- Purpose: in a robot's wrist, this little shaft takes the drive from a belt pulley to a mitre gear that turns the tool.
- Datum: the point where its axis crosses that of the mating gear's shaft; all distances run outward from there.
- Gear: 8 mm bore, back face at 22 mm, M4 set screw at 17 mm. Keep the first 7 mm free for the other shaft.
- Bearings: two 698 (8 × 19 × 6), from 22 to 28 mm and from 51 to 57 mm, in a one-piece housing. The inner rings are pressed on.
- Seal: a 10 mm lip seal between 29 and 33 mm, against grease.
- Pulley: 8 mm bore, from 57 to 66.5 mm, M4 set screw at 62 mm.
- A cover's inner face lies at 68.8 mm.
- Loads: 0.95 N m at peak and 160 N of belt pull at 62 mm, up to about 3,300 rpm.
- Yearly need: 300.

The belt pulls 8 mm outside the middle of the outer bearing, so it bends the shaft by 160 × 8 = 1,280 N mm. On 8 mm that is 25 MPa. The gear bends it more. Its 20 teeth of module 1 meet their mates 8.2 mm from the axis, so at peak they push with 950 / 8.2 = 116 N. That acts 16.8 mm short of the middle of the inner bearing, which makes 1,950 N mm and 39 MPa. The torque adds 9 MPa of shear. C45 bears that easily. It is turned, and the bearing seats and the seal's track are ground.

Between the bearings the shaft is 10 mm thick. Both inner rings stop against that shoulder, and the seal runs on it. The seats are 8.006 mm for a light press. Everywhere else the shaft is 7.98 mm, so gear, pulley and rings slide on freely until they reach their places. The outer bearing goes on first, and the inner one once the shaft is through the housing.

Flats half a millimetre deep lie under both set screws, so a burr from the screw can't jam the gear or the pulley. The shaft runs from 9 to 67 mm, clear of its mate at one end and 1.8 mm short of the cover at the other.

CAD program (CadQuery, mm):

```python
"""Cross shaft."""

import cadquery as cq

LEAD = 0.5
SMALL_GRIP = 0.006
SLIP = 0.02

SHAFT_LENGTH = 19
FLAT = 0.5
MITRE_BACK = 22
BEARINGS = {"698": (8, 19, 6)}
FORK_PLATE = 48
WRIST_JOURNAL_HEAD = 57
SHAFT, SHAFT_SHOULDER, SHAFT_TIP, MITRE_SCREW = 8, 10, 9, 17


def shaft_flat(d, z0, z1):
    return (
        cq.Workplane("YZ", origin=(d / 2 - FLAT, 0, (z0 + z1) / 2))
        .rect(16, z1 - z0)
        .extrude(FLAT + 1)
    )


def shaft_profile(back):
    """From the gear's end, over two short bearing seats and the shoulder between them, to just past the face back."""
    free, seat, width = (SHAFT - SLIP) / 2, (SHAFT + SMALL_GRIP) / 2, BEARINGS["698"][2]
    shoulder = SHAFT_SHOULDER / 2
    return [
        (0, SHAFT_TIP),
        (free - LEAD, SHAFT_TIP),
        (free, SHAFT_TIP + LEAD),
        (free, MITRE_BACK - LEAD),
        (seat, MITRE_BACK),
        (seat, MITRE_BACK + width),
        (shoulder - 0.3, MITRE_BACK + width),
        (shoulder, MITRE_BACK + width + 0.3),
        (shoulder, back - width),
        (seat, back - width),
        (seat, back),
        (free, back + LEAD),
    ]


CROSS_END = FORK_PLATE + SHAFT_LENGTH
CROSS_SHAFT = [
    *shaft_profile(WRIST_JOURNAL_HEAD),
    ((SHAFT - SLIP) / 2, CROSS_END - LEAD),
    ((SHAFT - SLIP) / 2 - LEAD, CROSS_END),
    (0, CROSS_END),
]

result = (
    cq.Workplane("XZ")
    .polyline(CROSS_SHAFT)
    .close()
    .revolve(360, (0, 0), (0, 1))
    # flat for the gear's set screw
    .cut(shaft_flat(SHAFT, MITRE_SCREW - 3.5, MITRE_SCREW + 3.5))
    # flat for the pulley's set screw
    .cut(shaft_flat(SHAFT, WRIST_JOURNAL_HEAD + 2, CROSS_END + 1))
)
```
